- Holds a drone's front right arm, which swings on an upright 3 mm pin.
- Datum: pin axis, level with the arm's top. Directions: outward, aft, up.
- Arm: 10.6 wide, 13 high, round end 12 mm. It stops 24.4° ahead of outward when open, and 85.6° aft of outward when folded.
- Pin top at +6. A cover plate below, 3 thick, holds the pin's foot and meets this part at -13.5, with an M2 screw 4.1 inward, 7.9 forward.
- Above the arm a toothed disc, 9.6 across and 1 thick, rests at +0.45 and lifts 0.8. Its two ears, 13.2 over the tips and 2.2 wide, lie 59.4° ahead of outward and must not turn. A spring on it, 9.2 across and of 1.5 mm wire, is 7.25 long and pushes with up to 149 N.
- Body wall 7.5 inward, with a window 17.6 wide. Inside, M2.5 screws 14 inward, 6 fore and aft, come down through a frame that lies on this part at -3.5, and thread into the cover plate.
- Five wires run from the body past the pin, below -6.3.
- Lift 9 N, 175 mm out.
- 3,000 a year, outdoors.

Stops, spring well, keyways and wire passage all sit round one axis, so the shape is cast and only the holes are machined. A380 die-casts it in one piece, with every hollow open downward.

The arm sweeps a fan-shaped room whose two end walls are the stops. Its flat side meets the arm's flat side, so the contact is long. Above it a round well takes the spring, and two slots beside the well keep the disc's ears from turning. Upright slot walls would drag on the die, so these have 1° of draft a side, from 2.4 mm wide at the mouth to 2.32 mm at the roof.

A 5.3 mm pillar comes down inside the spring. It is drilled and reamed to 2.98 mm for a press fit about 3 mm deep, and the pin stops where the reamer ends. The lift, 9 x 175 = 1,575 N mm, acts over some 19 mm between pillar and cover plate, so the pillar sees about 82 N.

A tongue 17.2 mm wide passes through the body's window to the two M2.5 screws. A channel 7 mm wide in its underside brings the wires to the pin.

CAD program (CadQuery, mm):

```python
"""Front right bracket, in the aircraft's axes: the pin stands at x = -43, y = -80, and the arm's top is at z = 74.5. Outward is -x, aft +y, up +z.
The left bracket is built first, on the +x side, and mirrored at the end."""

import math
import cadquery as cq

DRAFT, CORE_DRAFT, CAST_DRAFT = 1.0, 0.55, 1.5
SIDES = (1, -1)
HALF = 35.5
TOP_DECK_Z = 71
ARM_W = 10.6
ARM_H = 13
KNUCKLE_D = 12
PIVOT_X = 43
PIN_D = 3
PIN_TOP = 6
SHIM = 0.5
Y, TOP, ROTOR, FOLD = -80, 74.5, (202, -152), 110
PLAN = [(HALF, -98.5), (37.5, -98), (38, -95), (50.3, -95.8), (50.3, -72.5), (38, -69.5), (37.5, -67), (HALF, -66.5)]
HOLLOW = (44.5, -91.3, 4.5, 80)
SCREW = (38.9, -87.9)
FACETS = [
    ((36, -83, 88.3), (50, -85.5, 83.5), (36, -76, 88.3)),
    ((36, -83, 88.3), (36, -95, 84.3), (50, -85.5, 83.5)),
    ((36, -76, 88.3), (50, -78, 83.5), (36, -68, 83)),
]
TONGUE_X, TONGUE_HALF, TONGUE_SCREW_X, TONGUE_SCREW_Y, WIRE_WAY = 25, 8.6, 29, 6, 6.6
CAM_D = 9.8
STEEP, GENTLE = (5, 0.07), (18, 0.024)  # the ramps on the arm that lift the toothed disc, from the stop on: degrees of fold, and lift a degree
FOLLOWER_Z = 0.45
FOLLOWER_H = 1
FOLLOWER_EARS = (13.2, 2.2)
HINGE_SPRING = (1.5, 9.2, 7.25, 9.1)  # wire, outside, fitted and free length; 104 to 149 N, ends closed and ground
HEADING = math.degrees(math.atan2(ROTOR[1] - Y, ROTOR[0] - PIVOT_X))
FOOT = TOP - ARM_H - SHIM
MIDWAY = HEADING + FOLD / 2  # the bearing of the disc's teeth; its ears lie square to it
CAM_LIFT = STEEP[0] * STEEP[1] + GENTLE[0] * GENTLE[1]


def slope(degrees):
    return math.tan(math.radians(degrees))


def outline(points, level, inset=0.0):
    """A closed wire through (x, y) corners, drawn in by inset."""
    flat = [cq.Vector(x, y, 0) for x, y in points]
    hand = math.copysign(1, sum(a.cross(b).z for a, b in zip(flat, flat[1:] + flat[:1])))
    corners = []
    for k, p in enumerate(flat):
        a = (p - flat[k - 1]).normalized()
        b = (flat[(k + 1) % len(flat)] - p).normalized()
        shift = hand * inset / (1 + a.dot(b))
        corners.append(cq.Vector(p.x - (a.y + b.y) * shift, p.y + (a.x + b.x) * shift, level))
    return cq.Wire.makePolygon(corners, close=True)


def prism(points, start, end, draft):
    """The outline at start, drawn out to end and narrowing by the draft."""
    wires = [outline(points, start), outline(points, end, abs(end - start) * slope(draft))]
    return cq.Workplane(obj=cq.Solid.makeLoft(wires, True))


def rect(u0, u1, v0, v1):
    return [(u0, v0), (u1, v0), (u1, v1), (u0, v1)]


def peg(x, y, d, start, end, draft):
    """A round post or hole, d across at start and narrowing by the draft toward end."""
    height = end - start
    cone = cq.Solid.makeCone(d / 2, d / 2 - height * slope(draft), height, cq.Vector(x, y, start), cq.Vector(0, 0, 1))
    return cq.Workplane(obj=cone)


def bore(at, d, depth, wide=0, reach=0, countersink=0):
    """What a jig-drilled hole takes away: the drill with its point, then reamer, tap and countersink."""
    r = d / 2
    profile = [(0, depth + r / slope(59)), (r, depth)]
    if wide:
        profile += [(r, reach), (wide / 2, reach)]
    mouth, sink = (wide or d) / 2, countersink / 2
    profile += [(mouth, sink - mouth), (sink, 0), (sink, -0.5)] if sink else [(mouth, -0.5)]
    profile.append((0, -0.5))
    return cq.Workplane("XZ").polyline(profile).close().revolve(360, (0, 0, 0), (0, 1, 0)).translate(at)


def polar(length, degrees):
    return cq.Vector(length * math.cos(math.radians(degrees)), length * math.sin(math.radians(degrees)), 0)


def hinge_room():
    """The bracket's hollows: the fan that the arm sweeps, whose two ends are the stops, the spring's well, the keyways and the wire way."""
    x, y, half = PIVOT_X, Y, ARM_W / 2 + 0.03
    spread, folded = HEADING, HEADING + FOLD
    first, last = polar(half, spread - 90), polar(half, folded + 90)
    fan = [first + polar(30, spread), first, last, last + polar(30, folded), polar(45, (spread + folded) / 2)]
    seat = TOP + FOLLOWER_Z + FOLLOWER_H + HINGE_SPRING[2]
    guide = TOP + FOLLOWER_Z + FOLLOWER_H + CAM_LIFT + 0.3
    hx, hy, hd, hz = HOLLOW
    ear_x, ear_y = (FOLLOWER_EARS[1] + 0.12) / 2, (FOLLOWER_EARS[0] + 0.4) / 2
    ears = (
        prism(rect(-ear_x, ear_x, -ear_y, ear_y), guide, TOP, -DRAFT)  # from the roof down, widening to the mouth
        .rotate((0, 0, 0), (0, 0, 1), MIDWAY)
        .translate((x, y, 0))
    )
    return (
        peg(x, y, CAM_D + 0.3, TOP, guide, CAST_DRAFT)
        .union(peg(x, y, HINGE_SPRING[1] + 0.65, TOP, seat, CAST_DRAFT))
        .cut(peg(x, y, 5.3, TOP + 2.8, seat + 1, -CAST_DRAFT))
        .union(ears)
        .union(prism([(x + p.x, y + p.y) for p in fan], FOOT, TOP + 0.25, DRAFT))
        .union(peg(x, y, KNUCKLE_D + 0.7, FOOT, TOP + 0.25, DRAFT))
        .union(prism(rect(TONGUE_X - 2, x, y - WIRE_WAY / 2 - 0.2, y + WIRE_WAY / 2 + 0.2), FOOT, TOP - 6.3, 2))
        .union(peg(hx, hy, hd + 0.5, FOOT, hz, 2))
    )


def bracket_casting():
    plan = [(x - 0.4 * (x == HALF), y) for x, y in PLAN]
    core = (
        cq.Workplane("XZ", origin=(0, 80, 0))
        .polyline([(30, FOOT - 1), (HALF, FOOT - 1), (HALF + 30 * slope(CORE_DRAFT), FOOT + 29), (30, FOOT + 29)])
        .close()
        .extrude(190)
    )
    bracket = prism(plan, FOOT, FOOT + 28, DRAFT).cut(core)
    for a, b, c in FACETS:
        along = cq.Vector(*b) - cq.Vector(*a)
        normal = along.cross(cq.Vector(*c) - cq.Vector(*a))
        above = cq.Workplane(cq.Plane(origin=a, xDir=along, normal=normal)).rect(200, 200).extrude(100)
        bracket = bracket.cut(above)
    tongue = prism(rect(TONGUE_X, HALF + 1, Y - TONGUE_HALF, Y + TONGUE_HALF), FOOT, TOP_DECK_Z, DRAFT)
    return bracket.union(tongue).cut(hinge_room())


def make_front_left_bracket():
    pin_depth = PIN_TOP - 2.8 + 0.3
    bracket = (
        bracket_casting()
        .cut(bore((PIVOT_X, Y, TOP + 2.8), 2.8, pin_depth, PIN_D - 0.02, pin_depth - 0.5, PIN_D + 0.5))  # the pin stops where the reamer ends
        .cut(bore((*SCREW, FOOT), 1.6, 7, 2, 6))
    )
    for s in SIDES:
        bracket = bracket.cut(bore((TONGUE_SCREW_X, Y + s * TONGUE_SCREW_Y, FOOT), 2.7, TOP_DECK_Z - FOOT + 0.5))
    return bracket


result = make_front_left_bracket().mirror("YZ")
```
